Round the drive wheel of a pedestrian crane hangs a rubber skirt that keeps feet out, and this piece clamps one length of it to the steel guard. Taking the middle fixing as datum, the guard has three M6 threads 90 mm apart in a band that extends 13 mm above and below them; the rubber is 4 mm thick, 244 mm long, reaches 11 mm above the fixings and hangs 69 mm below. The skirt drags over thresholds and gets kicked, on a dusty indoor floor. Three sides are skirted on each machine, so 90 pieces are needed a year.

Screw heads alone would pull through soft rubber when the skirt catches a threshold. A steel strip spreads their force along the whole edge.

It is 232 mm long and 24 mm wide, so it covers nearly all of the 244 mm rubber and stays within the 26 mm band. It ends 12 mm below the screws, which leaves 57 mm of rubber free to bend.

Three 6.6 mm holes at 90 mm pitch match the threads. The outer ones are 26 mm from the ends, so little of the strip is unsupported. At 2 mm thick, mild steel is stiff enough between screws. The strip is laser-cut flat, with 3 mm corners that won't catch a shoe, and powder-coated against rust.

The model, in FreeCAD:

```python
"""Skirt strip."""

import FreeCAD as App
import Part
from FreeCAD import Vector

CLEAR = {3: 3.4, 4: 4.5, 5: 5.5, 6: 6.6, 8: 9, 10: 11, 12: 13.5, 16: 17.5}
SKIRT_LONG = 232
STRIP_T = 2
SKIRT_SCREWS = (-90, 0, 90)


def oblong(x0, x1, y0, y1, height, radius):
    """A plate on the xy plane with its upright edges rounded."""
    plate = Part.makeBox(x1 - x0, y1 - y0, height, Vector(x0, y0, 0))
    upright = [e for e in plate.Edges if e.BoundBox.ZLength > height / 2]
    return plate.makeFillet(radius, upright)


def holes(diameter, spots, depth):
    """Through holes along z."""
    return [Part.makeCylinder(diameter / 2, depth + 2, Vector(x, y, -1)) for x, y in spots]


strip = oblong(-SKIRT_LONG / 2, SKIRT_LONG / 2, -12, 12, STRIP_T, 3)
strip = strip.cut(holes(CLEAR[6], [(x, 0) for x in SKIRT_SCREWS], STRIP_T))

result = strip
Part.show(result)
```
